- Clamps the installer's wires and passes 10 A to a contact strip.
- Datum: the strip's rivet axis, on the terminal's front face.
- Strip: 0.6 mm thick, flat on the front face, with a 2.6 mm hole for a 2.5 mm countersunk copper rivet.
- Wires: up to four 2.5 mm² cores together, stranded, each about 2 mm across, entering from behind.
- Clamp: an M4 × 8 set screw, square to the wires, 6.5 behind the front face.
- Pocket in the plastic body: 8.2 × 10.2, 11 deep, its middle 1 mm from the datum toward the screw. It must keep the terminal from turning.
- Outdoors, behind seals; the screw may be retightened over the years.
- Three per outlet: 300,000 a year.

Four round cores fit a circle 2.41 times their own size, so 2 mm cores need 4.8 mm. The tunnel is drilled at 5 mm, 8 deep.

Free-machining brass conducts, taps cleanly and comes as bar, so each terminal is an 11 mm length sawn from 8 × 10 mm flat. Only drilling, tapping and tumbling follow.

The block sits 1 mm off the tunnel's axis, toward the screw. That makes the tapped wall 3.5 mm thick, five turns of M4, and leaves 1.5 mm on the other three sides. A centred tunnel would leave 2.5 mm to tap.

The tunnel stops short of the front face. A 2.6 mm hole runs on through the end wall for the rivet, whose countersunk head lies in the cone left by the drill, out of the way of the wires. The soft copper rivet is upset, never the brass.

The model, in FreeCAD:

```python
"""Terminal."""

import FreeCAD as App
import Part
from FreeCAD import Vector

TERMINAL_W, TERMINAL_T, TERMINAL_L, TERMINAL_R, TUNNEL_D, TUNNEL_L, TUNNEL_OFF = 8, 10, 11, 0.5, 5, 8, 1
RIVET_HOLE = 2.6
DRILL_POINT = 0.6
CLAMP_D = 4
CLAMP_AT = 6.5

r = TUNNEL_D / 2
tunnel = Part.makeCylinder(r, TUNNEL_L, Vector(0, 0, -TERMINAL_L))
drill_point = Part.makeCone(r, 0, DRILL_POINT * r, Vector(0, 0, TUNNEL_L - TERMINAL_L))
rivet_hole = Part.makeCylinder(RIVET_HOLE / 2, TERMINAL_L, Vector(0, 0, -TERMINAL_L))
clamp_hole = Part.makeCylinder(CLAMP_D / 2, TERMINAL_T, Vector(0, 0, -CLAMP_AT), Vector(0, -1, 0))

body = Part.makeBox(
    TERMINAL_W, TERMINAL_T, TERMINAL_L, Vector(-TERMINAL_W / 2, -TERMINAL_T / 2 - TUNNEL_OFF, -TERMINAL_L)
)
upright = [e for e in body.Edges if e.BoundBox.ZLength > TERMINAL_L / 2]
body = body.makeFillet(TERMINAL_R, upright)

result = body.cut(tunnel.fuse(drill_point)).cut(rivet_hole).cut(clamp_hole).removeSplitter()
Part.show(result)
```
